The rotor hub of a model helicopter rocks like a seesaw on the mast. Two of these parts hold its side plates apart and also end the rocking.

- Plates: 1.5 mm steel, 20 mm apart, with 3.2 mm holes. The screws are M3, 6 mm long, put in from outside.
- Place: 22 mm below the rocking axis and 12.4 mm out from the mast's centre line, one on each side.
- Stop: the part meets a round aluminium post, 14 mm across, that stands on the mast's axis. Contact must come between 7.5° and 9° of tilt.
- Load: someone leaning on a blade tip with 5 N, 545 mm out, presses the part against the post with about 125 N at mid-length.

2,000 a year, used outdoors.

The stop angle sets the diameter. At the given place 4.5 mm touches the post at 8°, and a part over 4.9 mm would touch before 7.5°. An M3 thread then leaves 0.75 mm of wall, which calls for steel. Free-cutting steel turns and taps quickly from bar. Bare, it would rust outdoors, so the part is blackened and oiled.

The length is 20 mm, with square ends that the plates clamp on. Their edges are broken by only 0.1 mm, to keep as much seat as possible on so thin a wall.

A 2.5 mm hole runs right through and is tapped 6 mm deep from each end. The screws reach 4.5 mm in. The middle stays untapped, where bending is greatest: 125 x 20 / 4 = 625 N mm on 8.1 mm³ gives 77 MPa.

The model, in OpenSCAD:

```openscad
// Hub spacer. It stands here on one end, at z = 0; in the hub it lies parallel to the rocking axis.

$fn = 96;

M3 = 3;
PITCH = 0.5;  // of M3
GAP = 20;
STOP_D = 4.5;
STOP_THREAD = 6;
STOP_EDGE = 0.1;
eps = 0.01;

module tube(d, bore, length, edge) {
    rotate_extrude()
        polygon([
            [bore / 2, 0],
            [d / 2 - edge, 0],
            [d / 2, edge],
            [d / 2, length - edge],
            [d / 2 - edge, length],
            [bore / 2, length]
        ]);
}

difference() {
    tube(STOP_D, M3 - PITCH, GAP, STOP_EDGE);
    translate([0, 0, -eps])
        cylinder(d = M3, h = STOP_THREAD + eps);
    translate([0, 0, GAP - STOP_THREAD])
        cylinder(d = M3, h = STOP_THREAD + eps);
}
```
